A ground roller carries the rear of a mulching deck. It turns on a ball bearing at each end, and each bearing needs a fixed journal on the roller's arm.

Requirements, from the arm's inner face toward the roller:
- The arm is 6 mm steel plate with a 16.2 mm hole. Its far face is bolted flat against the deck's side, which covers the hole, so nothing may stand proud there.
- The bearing is a sealed 6204 (bore 20, width 14), held in the roller. Its near side lies at 16 mm and its far side at 30.
- The roller needs 0.5 to 1 mm of end float on each side.
- Nothing may rub on the bearing's seal or outer ring.
- Load: 3.5 kN across the axis at the bearing's middle, if one end takes the deck at three times gravity.
- Mud, wet grass, constant knocks. Twenty a year.

The journal never turns, so it can be welded to the arm. I turn it from S355, which welds well.

A 16 mm spigot, 5 long, centres it in the arm's hole and ends 1 mm below the far face, which leaves room for a weld there, dressed flush. Then comes a collar of 26 mm diameter, also welded round its foot, thick enough for the bending and small enough to touch only the bearing's inner ring. It is 15.25 mm long, so the roller has 0.75 mm of float at each end.

The 20 mm journal runs to 30 mm, flush with the bearing's far side, with a small chamfer to lead the bearing on. It is drawn at 20.00 but must be turned to 20 g6 (19.980 to 19.993): the bearing's bore is 19.990 to 20.000, and its inner ring has to slide on the journal for the roller to have its float.

The load acts 23 mm from the arm: 3,500 × 23 / (π × 26³ / 32) = 47 MPa at the weld. At the journal's shoulder it is about 35 MPa.

The part in FreeCAD (millimetres):

```python
"""Roller stub."""

import FreeCAD as App
import Part
from FreeCAD import Vector

LEAD_IN = 0.5
DECK_HALF = 659
DECK_SIDE_T = 6
ROLLER_HALF = 631
ROLLER_FLOAT = 0.75  # at each end

ROLLER_COLLAR = DECK_HALF - DECK_SIDE_T - ROLLER_HALF - 6

collar, tip = ROLLER_COLLAR - ROLLER_FLOAT, ROLLER_COLLAR + 14
stub = Part.makeCylinder(8, DECK_SIDE_T - 1, Vector(0, 0, -DECK_SIDE_T + 1))
stub = stub.multiFuse([
    Part.makeCylinder(13, collar),
    Part.makeCylinder(10, tip - LEAD_IN - collar, Vector(0, 0, collar)),
    Part.makeCone(10, 9.5, LEAD_IN, Vector(0, 0, tip - LEAD_IN)),
]).removeSplitter()

result = stub
Part.show(result)
```
